- Joins the two side plates of a robot's elbow fork and holds the spindle on which the forearm turns. Heights are measured down from the elbow axis, with the forearm hanging.
- Side plates: inner faces 59 mm apart. Each brings two M4 countersunk screws at 35 mm, 14 mm apart front to back.
- Spindle: 12 mm, on the centre line, its end at 30 mm. It has a 3.5 mm cross hole, front to back, at 35 mm.
- A 4 mm dowel, 15 mm to one side of the spindle and parallel to it, must stand out 14 mm below as an end stop.
- Room: 30 to 50 mm. With the elbow bent against its stop, its gear case comes to 29.7 mm.
- Round the spindle lies a wave washer, 24 mm across, which presses on the bridge's underside at 40 mm.
- Load: a sideways pull of 60 N on the hand puts 21 N m into the spindle.
- Ten a year.

It is a beam between two plates with a shaft through its middle, so I mill a bar of 6061-T6, 59 x 26 x 10 mm. The 59 mm length sets the fork's width.

The 12 mm spindle hole is reamed, and chamfered at the top. The spindle enters from below, led by the 0.4 mm chamfer on its own end. Across it, at half the thickness, runs a drilled 3.5 mm hole for a coiled spring pin, which accepts a drilled hole and locks the spindle against turning and pulling out. The dowel hole, 3.98 mm, grips its pin.

Each end has two M4 threads, 9 mm deep and 14 mm apart, which end short of the dowel hole.

The weakest section is the middle, where both holes meet. There 14 mm of width is left, and the modulus is 14 x (10³ - 3.5³) / 60 = 223 mm³. Half of the 21 N m bends it, giving 47 MPa against a yield of about 275 MPa.

CAD program (CadQuery, mm):

```python
"""Elbow bridge. Closes the elbow fork; a spring pin, which bears drilled holes, holds the forearm's spindle in it.

z points up from the underside, which lies 40 mm below the elbow axis."""

import cadquery as cq

THREAD = {3: 0.5, 4: 0.7, 5: 0.8, 6: 1, 12: 1.75}  # ISO coarse pitches
CORE = {3: 2.5, 4: 3.3, 5: 4.2, 6: 5, 12: 10.2}
LEAD_IN = 0.4
N7 = 0.02
ELBOW_IN = 29.5
BRIDGE = (2 * ELBOW_IN, 26, 10)
FORK_SCREW = 7
FOREARM_STOP_R = 15
SPRING_PIN = 3.5, 24


def tapped(body, face, mouths, size, depth):
    """Blind threads, drilled three pitches deeper."""
    return (
        body.faces(face)
        .workplane(centerOption="CenterOfBoundBox")
        .pushPoints(mouths)
        .cboreHole(CORE[size], size, depth, depth + 3 * THREAD[size])
    )


width, depth, thick = BRIDGE
bridge = (
    cq.Workplane("XY")
    .box(width, depth, thick, centered=(True, True, False))
    .edges("|Z")
    .fillet(1)
    .faces(">Z")
    .workplane(origin=(0, 0, thick))
    .hole(12)
    .faces(">Z")
    .edges(cq.selectors.RadiusNthSelector(-1))
    .chamfer(LEAD_IN)
    .faces(">Y")
    .workplane(origin=(0, depth / 2, thick / 2))
    .hole(SPRING_PIN[0])
    .faces(">Z")
    .workplane(origin=(FOREARM_STOP_R, 0, thick))
    .hole(4 - N7)
)
for side in ("<X", ">X"):
    bridge = tapped(bridge, side, [(-FORK_SCREW, 0), (FORK_SCREW, 0)], 4, 9)

result = bridge
```
